Every rotor pod of a small quadcopter needs a foot that closes it from below. There are four a craft, so 800,000 a year.

Datum: pod axis, z up from the pod's lower rim, mm.
- Pod: 9.8 diameter, 11.6 high. Two opposite grooves, 3.4 wide at the rim, have their floor at radius 4.1. At z 10.8 each steps in to radius 3.4, which leaves a ledge facing up.
- Motor: 6 diameter, end at z -4.7. Two 0.6 leads turn up beside it. A propeller is pressed on its shaft from above, and the motor mustn't slide down.
- The craft stands on its front feet, with the floor at z -6.5. In the folded craft there is room to z -6.9, and the rear feet stop their arms against the body's flank, 4.9 from the pod axis.
- Fits by hand, without tools, and stays on in hard landings of 7 N.

The grooves invite two long claws, so the foot snaps on and needs no screw. Each claw is 0.75 thick and reaches up to z 11.6, with a 0.4 barb that lands on the ledge with 0.15 to spare. The barb bends the claw 0.45 over about 11 mm. The claw is curved across its width, so its inner corners lie 0.6 from the neutral axis, and the strain there is 3 × 0.6 × 0.45 / 11², near 0.7%, which is easy for polypropylene.

Below the rim the foot is a cup 6.5 deep with 0.8 walls and a rounded sole 0.75 thick, wide enough inside for the leads to turn beside the motor. A small peg on the sole ends 0.1 under the motor and backs it while a propeller is pressed on.

The barbs' undersides would normally need slides. Instead, two tapered blades of the injection mould rise through windows in the sole and form them, so the mould opens straight. The windows' edges lean 3° where steel closes on steel.

The part in FreeCAD (millimetres):

```python
"""Foot."""

import FreeCAD as App
import Part
from FreeCAD import Vector
from math import radians, tan

RIB_DRAFT = 0.6
SHUT_OFF = 3  # degrees, on edges along which one mould half closes on the other
PLAY = 0.1  # a side, where mouldings run on each other
SNAP_ROOM = 0.15  # behind a barb that has snapped home
HINGE_Z = 6.5
POD_R = 4.9
POD_H = 11.6
GROOVE_W = 3.4
CATCH_Z = 10.8
MOTOR_L = 15
MOTOR_Z = 10.3
FOOT_H, FOOT_T, FOOT_R, CLAW_R = HINGE_Z, 0.75, 1.8, 3.65
FAR = 80


def slope(angle):
    return tan(radians(angle))


def profile(*points):
    """A face in the XZ plane."""
    corners = [Vector(x, 0, z) for x, z in points]
    return Part.Face(Part.makePolygon(corners + corners[:1]))


def rib(width, root, tip, angle=RIB_DRAFT):
    """A long bar along y, its sides drafted from the height of its root to that of its tip."""
    a = width / 2
    b = a - abs(tip - root) * slope(angle)
    section = profile((-a, root), (a, root), (b, tip), (-b, tip))
    return section.translated(Vector(0, -FAR, 0)).extrude(Vector(0, 2 * FAR, 0))


def peg(d, root, tip, angle=RIB_DRAFT):
    """A round post or core pin that tapers from its root to its tip."""
    h = tip - root
    return Part.makeCone(d / 2, d / 2 - h * slope(angle), h, Vector(0, 0, root))


CLAW_W, CLAW_Z, CLAW_IN = GROOVE_W - 2 * PLAY, CATCH_Z + SNAP_ROOM, POD_R - FOOT_T


def barb_taper():
    """The sides of the barbs, and of the steel under them"""
    return rib(CLAW_W - PLAY + 2 * FOOT_H * slope(SHUT_OFF), -FOOT_H, POD_H, SHUT_OFF)


def claw_windows():
    """The way of the steel that forms the undersides of the barbs"""
    windows = peg(2 * (CLAW_IN + FOOT_H * slope(RIB_DRAFT)), -FOOT_H, CLAW_Z)
    windows = windows.common(barb_taper())
    between = rib(2 * (CLAW_R - FOOT_T), CLAW_Z, -FOOT_H, SHUT_OFF)
    return windows.cut(between.rotated(Vector(0, 0, 0), Vector(0, 0, 1), 90))


def bowl(r, bottom, fillet):
    """A drafted round body from the bottom up to z = 0, with its bottom edge rounded."""
    body = Part.makeCone(r - FOOT_H * slope(RIB_DRAFT), r, -bottom, Vector(0, 0, bottom))
    return body.makeFillet(fillet, [e for e in body.Edges if e.BoundBox.ZMax < bottom + 0.01])


def make_foot():
    lean = slope(RIB_DRAFT)
    claws = profile((CLAW_R, 0), (POD_R, 0), (POD_R - POD_H * lean, POD_H), (CLAW_IN, POD_H), (CLAW_R, CLAW_Z + 0.2))
    claws = claws.revolve(Vector(0, 0, 0), Vector(0, 0, 1), 360)
    claws = claws.common(rib(CLAW_W, 0, POD_H))
    claws = claws.cut(peg(2 * (CLAW_IN - 0.05), 0, POD_H, -RIB_DRAFT).cut(barb_taper()))  # drafted beside the barbs

    foot = bowl(POD_R, -FOOT_H, FOOT_R).cut(bowl(CLAW_IN - 0.05, FOOT_T - FOOT_H, FOOT_R - FOOT_T))
    foot = foot.fuse(peg(1.6, FOOT_T - FOOT_H, MOTOR_Z - MOTOR_L - PLAY, 3))  # backs the motor while the propeller is pressed on
    foot = foot.fuse(claws).removeSplitter()
    return foot.cut(claw_windows()).removeSplitter()


result = make_foot()
Part.show(result)
```
